As our robot's shoulder tilts, a wedge-shaped opening at its back grows and shrinks. Close it against fingers and dust.

Seen from the tilt axis, the opening lies between two metal bows of the same shape: a half circle of 57 outer radius, centred 119 from the axis, with straight legs that run in to 72. Each is a band 7 wide. The lower bow stays 6° below the horizontal. The upper one is at 62° with the arm level, 17° with the arm right up and 92° with it right down. Each bow's face stands 2 mm outside the ray at its angle.

Inside, a fixed guide fills an arch of 47 radius about the same centre, up to 30°, and runs straight down below the horizontal; do not rub on it. The motion should cost the drive next to nothing. Dry indoor use, two shifts a day, 100 a year.

The opening goes from 98° down to 23°, all about one axis, so the natural form is a fan whose pleats lie on rays from that axis.

I use 22 pleats. Their depth is 3.2 % of the distance from the axis, so every radius has the same share of spare length. Pulled flat they would span about 110°. At 98° the rubber is therefore still unfolding and not stretching, which keeps the force low.

The skin is 0.9 measured square to the sides, about 0.5 through the slanting walls. Shut to 23°, the tightest place is the inner edge at 72: 44 walls take about 23 mm of the 29 there.

With the arm level the pleats' inside is 3.5 mm clear of the guide, but 2.9 mm at the lowest fold, where the guide runs straight down. With the arm right up they fold deeper, at the crown from 5.6 mm to at most 7.5; even if all of that goes inward, 0.8 mm stays clear at the lowest fold and 1.6 mm above the horizontal.

Each end has a flat flange, 2 thick and 7 wide, in the shape of the bow, and is bonded to it. Chloroprene rubber, pressed in a mould, gives the pleats and both flanges in one piece.

The model, in FreeCAD:

```python
"""Rear bellows, with the arm level. The origin is on the tilt axis, J2, which runs along y; x points to the robot's back, z up."""

import math
import FreeCAD as App
import Part
from FreeCAD import Vector

FAN_FROM, FAN_TO, FAN_PLEATS = -6, 62, 22  # rear bellows, angles about J2
FAN_ROOT, FAN_CROWN, FAN_HALF, FAN_SKIN = 72, 176, 57, 0.9
FAN_DEPTH = 0.032  # of a pleat, by its distance from J2: the crown has the furthest to open
CUFF = 2  # thickness of a bellows' flange
BOW_W = 7
SIDES = (-1, 1)


def polar(r, angle, y=0):
    return Vector(r * math.cos(math.radians(angle)), y, r * math.sin(math.radians(angle)))


def lines(points):
    return [Part.LineSegment(p, q).toShape() for p, q in zip(points, points[1:])]


def fan_section(angle, less, depth, root):
    """A U that stands on a ray from J2."""
    spot = lambda r, side: polar(r, angle, side * (FAN_HALF - less - depth * r))
    spring = FAN_CROWN - FAN_HALF
    corners = [spot(spring, 1), spot(root, 1), spot(root, -1), spot(spring, -1)]
    crown = Part.Arc(corners[3], spot(FAN_CROWN * (1 - depth) - less, 0), corners[0]).toShape()
    return Part.Wire([crown] + lines(corners))


def fanned(less, root):
    """The rear bellows' outside, or with less its inside; the pleats' edges are blunt."""
    step, blunt, last = (FAN_TO - FAN_FROM) / FAN_PLEATS / 2, 0.08, 2 * FAN_PLEATS
    stations = [(min(max(k + s * blunt, 0), last), k % 2) for k in range(last + 1) for s in SIDES]
    sections = [fan_section(FAN_FROM + k * step, less, FAN_DEPTH * deep, root) for k, deep in stations]
    return Part.makeLoft(sections, True, True)


def bow_sketch(angle, width):
    """A flange's outline, a U of the given width on a ray from J2."""
    spring, inner = FAN_CROWN - FAN_HALF, FAN_HALF - width
    spot = lambda r, y: polar(r, angle, y)
    outside = Part.Arc(spot(spring, -FAN_HALF), spot(FAN_CROWN, 0), spot(spring, FAN_HALF)).toShape()
    inside = Part.Arc(spot(spring, inner), spot(FAN_CROWN - width, 0), spot(spring, -inner)).toShape()
    left = lines([spot(spring, FAN_HALF), spot(FAN_ROOT, FAN_HALF), spot(FAN_ROOT, inner), spot(spring, inner)])
    right = lines([spot(spring, -inner), spot(FAN_ROOT, -inner), spot(FAN_ROOT, -FAN_HALF), spot(spring, -FAN_HALF)])
    return Part.Face(Part.Wire([outside] + left + [inside] + right))


def fan_flanges():
    return [bow_sketch(angle, BOW_W).extrude(polar(CUFF, angle + turn)) for angle, turn in ((FAN_FROM, -90), (FAN_TO, 90))]


fan = fanned(0, FAN_ROOT)
fan = fan.cut(fanned(FAN_SKIN, FAN_ROOT - 2))
fan = fan.multiFuse(fan_flanges())

result = fan
Part.show(result)
```
